- Covers the four small plugs in the base of a robot finger, and the 21 leads of 0.4 mm that run to them. Users take it off to unplug a motor or sensor.
- Datum: the finger's swing axis on the base plate's outer face; distances run back toward the palm.
- Window with the plugs: 14.5 to 29.1 mm back, 18.6 mm wide. The plugs end 0.7 mm below the face.
- M1.6 threads in the plate, 2.5 mm deep: one 31.7 mm back on the centre line, one 11.5 mm back and 5.5 mm to the side.
- A slot 2.6 mm wide runs from the window to 9.9 mm back, 3.2 mm off the centre line on the side away from the second thread. 16 of the leads come out through it.
- A sensor's resin dome ends 8.6 mm back. Its three leads leave on the centre line, through a tunnel 2.8 mm wide and 1.3 mm high.
- The palm begins 34.5 mm back, and the plate is 31 mm wide.
- On two of the hand's three fingers the thumb's housing stands along one side of the cover, 9.9 mm from the centre line. It reaches to 0.2 mm from the plate's face.
- No load but handling. Fifteen a year.

A shallow lid is enough, as the plugs themselves stay below the plate's face and only leads need room. I make it 25 mm long, 19.4 mm wide and 3 mm high with 0.8 mm walls, which leaves 2.2 mm inside for the leads to cross.

It covers the window and the slot on all sides and stops 0.4 mm short of the dome, 0.5 mm short of the palm and 0.2 mm short of the thumb's housing. The print's tolerance and the screws' play can use up that last gap, so a side that rubs is filed. An opening in the front wall matches the dome's tunnel, so the sensor's leads pass straight in.

Each screw has a boss 4.4 mm across that reaches down to the plate, so tightening does not bend the thin roof. The heads are sunk.

Printing in black PA12 gives walls and bosses in one go, with no tool to pay for at fifteen pieces.

The model, in build123d:

```python
"""Plug cover. The swing axis is x = y = 0 and the palm lies toward -x. The plate's outer face is z = -12.5, and the cover hangs below it, roof down."""

from collections import namedtuple
from build123d import *

PITCH = {1.6: 0.35, 2: 0.4, 2.5: 0.45, 3: 0.5, 4: 0.7, 6: 1.0}
CLEAR = {1.6: 1.8, 2: 2.2, 2.5: 2.7, 3: 3.4, 6: 6.6, 8: 8.2}
SINK = {1.6: 3.6, 2: 4.4, 2.5: 5.5, 3: 6.3, 6: 13.4}
REAM_STOCK, REAM_ROOM = 0.2, 0.5  # the drill is that much smaller than the reamer, and goes that much deeper
DOME_TUNNEL = (2.8, 1.3)
BASE_Z = 12.5
LID_X, LID_Y, LID_H, LID_WALL, LID_SCREWS = (-34, -9), 9.7, 3, 0.8, ((-31.7, 0), (-11.5, -5.5))  # the cover over the plugs
WRIST_PIN_D = 3
Bore = namedtuple("Bore", "at way d depth sink tap ream", defaults=(0, 0, False))
UP = (0, 0, 1)
ON_FLOOR = (Align.CENTER, Align.CENTER, Align.MIN)


def sunk(at, way, d, depth):
    """A clearance hole for a countersunk screw."""
    return Bore(at, way, CLEAR[d], depth, sink=SINK[d])


def drill(bores):
    """Cuts the holes into the part that is being built."""
    for hole in bores:
        with Locations(Plane(hole.at, z_dir=hole.way)):
            Cylinder((hole.d - (PITCH[hole.d] if hole.tap else 0)) / 2, hole.depth, align=ON_FLOOR, mode=Mode.SUBTRACT)
            if hole.tap:
                Cylinder(hole.d / 2, hole.tap, align=ON_FLOOR, mode=Mode.SUBTRACT)
            if hole.ream and hole.d <= WRIST_PIN_D:
                Cylinder((hole.d - REAM_STOCK) / 2, hole.depth + REAM_ROOM, align=ON_FLOOR, mode=Mode.SUBTRACT)
            if hole.sink:
                Cone(hole.sink / 2, hole.d / 2 - 0.1, (hole.sink - hole.d) / 2 + 0.1, align=ON_FLOOR, mode=Mode.SUBTRACT)


def across(x):
    """Sketch plane (y, z) at x."""
    return Plane.YZ.offset(x)


def level(z):
    return Plane.XY.offset(z)


def span(u0, u1, v0, v1, radius=0, mode=Mode.ADD):
    """A rectangle between four edges, in the sketch that is being drawn."""
    with Locations(((u0 + u1) / 2, (v0 + v1) / 2)):
        if radius:
            RectangleRounded(abs(u1 - u0), abs(v1 - v0), radius, mode=mode)
        else:
            Rectangle(abs(u1 - u0), abs(v1 - v0), mode=mode)


def disc(u, v, d, mode=Mode.ADD):
    with Locations((u, v)):
        Circle(d / 2, mode=mode)


LID_HOLES = [sunk((x, y, -BASE_Z - LID_H), UP, 1.6, LID_H) for x, y in LID_SCREWS]

with BuildPart() as lid:
    with BuildSketch(level(-BASE_Z)):
        span(*LID_X, -LID_Y, LID_Y, 1.5)
    extrude(amount=-LID_H)
    with BuildSketch(level(-BASE_Z)):  # room for the leads, between the screws' bosses
        span(LID_X[0] + LID_WALL, LID_X[1] - LID_WALL, LID_WALL - LID_Y, LID_Y - LID_WALL, 1.5 - LID_WALL)
        for x, y in LID_SCREWS:
            disc(x, y, SINK[1.6] + LID_WALL, Mode.SUBTRACT)
    extrude(amount=LID_WALL - LID_H, mode=Mode.SUBTRACT)
    with BuildSketch(across(LID_X[1])):  # the leads from the dome come in here
        span(-DOME_TUNNEL[0] / 2, DOME_TUNNEL[0] / 2, -BASE_Z - DOME_TUNNEL[1], -BASE_Z)
    extrude(amount=-LID_WALL, mode=Mode.SUBTRACT)
    drill(LID_HOLES)

result = lid.part
```
